A crank in a gear reducer runs between two tapered roller bearings. At assembly the rear cup is pressed in until the preload is right; something must then fill the gap behind it, so that the cup cannot creep back.

- Bore: 34.98 mm.
- Cup back face: 35 mm outside, with a 0.6 mm corner radius and an opening of 27.1 mm. Take it as z = 0.
- Bore circlip, 35 x 1.5: its near face lies about z = 1.75, and the gap varies from unit to unit.
- A 15 mm journal turns in the middle; rollers and cage must stay free.
- Axial load: a light preload, and about 6 kN in an emergency stop.
- Runs in grease. 24,000 a year, in steps of thickness.

A loose flat ring does this, with its thickness chosen after the gap has been measured. It is blanked from C45 and ground in steps around a nominal 1.75. It only carries pressure, so it needs no hard grade.

At 34.8 outside it drops into the 34.98 bore by hand and still reaches well under the circlip. The bore is 28, just wider than the cup's own opening of 27.1, so the ring backs the cup's face and never comes near the rollers.

Inside the cup's corner radius the bearing area is π / 4 × (33.8² − 28²) = 281 mm², and 6 kN gives about 21 MPa. The ring is the same on both faces, so it cannot be fitted wrongly.

The part in CadQuery (millimetres):

```python
"""Crank shim."""

import cadquery as cq

SHIM_T, SHIM_OD, SHIM_BORE = 1.75, 34.8, 28  # ground to suit the preload
od = SHIM_OD
bore = SHIM_BORE
thickness = SHIM_T

result = cq.Workplane("XY").circle(od / 2).circle(bore / 2).extrude(thickness)
```
